Front cover of a cleaning robot, carrying its obstacle sensors. Datum: centre line, y rearward, z from the floor.

It laps over covers whose outer face is a ruled surface between plans of tangent arcs, turning 7, 78 and 20° from the front:

- z = 20: start y = 17, radii 1440, 82, 1000.
- z = 480: start y = 47, radii 1070, 104, 330.

It must hide their joints from z = 172 down, and back to y = 226.

Five distance sensors with 8 mm noses sit at z = 144, at (0, 25), (±148, 33) and (±211, 57). Their 45° field must meet the floor about 260 ahead. Two 14 mm ultrasonic sensors look squarely sideways at x = ±254, y = 112, z = 132.

Below, a bumper's top is at z = 49. In plan its face has a radius of 1500 for 7° each side of the centre line, then corners of 100 round to straight sides at x = ±271. Its face lies at y = −3 and moves back 15; nothing here may stand ahead of it then. Make 200 a year.

This is a large, thin, curved cover with a painted face, so I vacuum form it from 4 mm ABS to a 3 mm wall. The surface leans inward going up, which gives the draft.

The inside stands 0.2 off the covers behind it. It runs from z = 50 to 189 and back to y = 234, so it laps the upper joint by 17 and the rear one by 8.

The distance sensors' holes are drilled 10° downward from the wall. At the centre the wall itself leans back 3.7°, so the lower edge of the field points 28.8° down: 144 / tan 28.8° = 262 ahead. At the two corner sensors the wall leans back nearly 6°, and the field meets the floor about 285 ahead.

The flank leans and curves, so an ultrasonic sensor set in it would look up. A rounded pod on each side gives it a place to face straight out.

At the foot a 3 mm lip reaches forward to y = 13. It narrows the gap above the bumper, and stays 1 behind its face when that is pressed home.

CAD program (CadQuery, mm):

```python
"""Front band."""

import math
import cadquery as cq

SIDES = (1, -1)
UP = (0, 0, 1)
WALL, LAP = 3, 0.2
HULL_TURNS = (7, 78, 20, 34, 41)
HULL = ((20, 17, (1440, 82, 1000, 440), HULL_TURNS), (480, 47, (1070, 104, 330, 620), HULL_TURNS))  # z, front, radii
BAND_FOOT, BAND_TOP, BAND_END = 50, 189, 234
POD_X, POD_Y, POD_R, POD_TOP, SONAR_Z, SONAR_D = 226, 112, 30, 148, 132, 14
EYE_Z, EYE_D, EYES = 144, 8, ((-217, 50), (-150, 30), (0, 22), (150, 30), (217, 50))
EYE_DIP = 10
NOSE_R = 1500
NOSE_TURN = 7
NOSE_CORNER = 100
BUMPER_Y = -3
STRIP = (13, 24)
BUMP = 15
LIP_Y = BUMPER_Y + BUMP + 1  # the band's lip stays behind the bumper's face


def sin(degrees):
    return math.sin(math.radians(degrees))


def cos(degrees):
    return math.cos(math.radians(degrees))


def plan(front, radii, turns, inset=0.0, z=0.0):
    x, y, heading, arcs = 0.0, front + inset, 0, []
    for r, turn in zip([*(r - inset for r in radii), None], turns):
        r = r or x / sin(heading)
        cx, cy = x - r * sin(heading), y + r * cos(heading)
        arcs.append([(cx + r * sin(heading + turn * k), cy - r * cos(heading + turn * k)) for k in (0, 0.5, 1)])
        (x, y), heading = arcs[-1][2], heading + turn
    arcs += [[(-x, y) for x, y in arc[::-1]] for arc in arcs[::-1]]
    return cq.Wire.assembleEdges([cq.Edge.makeThreePointArc(*((x, y, z) for x, y in arc)) for arc in arcs])


def lip(end):
    """A plate with the bumper's line, from its right end round the front to its left end."""
    inset = STRIP[0] - 1
    cx, cy, r = (NOSE_R - NOSE_CORNER) * sin(NOSE_TURN), NOSE_R - (NOSE_R - NOSE_CORNER) * cos(NOSE_TURN), NOSE_CORNER - inset
    left = [(cx + r * sin(a), cy - r * cos(a)) for a in (NOSE_TURN, 45, 90)]
    right = [(-x, y) for x, y in left[::-1]]
    return (
        cq.Workplane("XY", origin=(0, LIP_Y - inset, BAND_FOOT))
        .moveTo(-cx - r, end)
        .lineTo(*right[0])
        .threePointArc(right[1], right[2])
        .threePointArc((0, inset), left[0])
        .threePointArc(left[1], left[2])
        .lineTo(cx + r, end)
        .close()
        .extrude(WALL)
    )


def walls(rows, inset):
    return cq.Solid.makeLoft([plan(front, radii, turns, inset, z) for z, front, radii, turns in rows], True)


def band_form(inset):
    """The hull's lower front with a sonar pod on each side."""
    pod = (
        cq.Workplane("XZ", origin=(POD_X, POD_Y, 20))
        .polyline([(0, 0), (-(POD_R + 1 - inset), 0), (-(POD_R - 4 - inset), 180), (0, 180)])
        .close()
        .revolve(360, (0, 0, 0), (0, 1, 0))
    )
    slope = cq.Plane((POD_X + POD_R - 2, POD_Y, POD_TOP), (0, 1, 0), (sin(55), 0, cos(55)))
    pod = pod.cut(cq.Workplane(slope).workplane(offset=-inset).rect(300, 300).extrude(200))
    pod = pod.edges().filter(lambda e: e.geomType() not in ("LINE", "CIRCLE")).fillet(6 - inset)
    pod = pod.intersect(cq.Workplane("XY", origin=(POD_X + 2, 0, 0)).box(72, 300, 300, centered=False))
    return cq.Workplane(obj=walls(HULL, inset - WALL - LAP)).union(pod).union(pod.mirror("YZ"))


def on_wall(hull, x, y, z):
    """The hull's tangent plane at height z, where it is seen from the middle toward x, y; its y runs up the wall."""
    middle = cq.Vector(0, 300, z)
    sight = cq.Edge.makeLine(middle, cq.Vector(2 * x, 2 * y - 300, z)).intersect(hull)
    hit = max(sight.Vertices(), key=lambda v: (v.Center() - middle).Length)
    point = hit.Center()
    normal = min(hull.Faces(), key=lambda f: f.distance(hit)).normalAt(point)
    return cq.Plane(point, cq.Vector(UP).cross(normal), normal)


band = (
    band_form(0)
    .union(lip(300))
    .intersect(cq.Workplane("XY", origin=(-400, 0, BAND_FOOT)).box(800, BAND_END, BAND_TOP - BAND_FOOT, centered=False))
    .cut(band_form(WALL))
)

hull = walls(HULL, 0)
for x, y in EYES:
    eye = cq.Workplane(on_wall(hull, x, y, EYE_Z)).transformed(rotate=(EYE_DIP, 0, 0))
    band = band.cut(eye.circle(EYE_D / 2).extrude(2 * WALL, both=True))

for s in SIDES:
    sonar = cq.Workplane("YZ", origin=(s * (POD_X + POD_R - 2), POD_Y, SONAR_Z))
    band = band.cut(sonar.circle(SONAR_D / 2).extrude(2 * WALL, both=True))

result = band
```
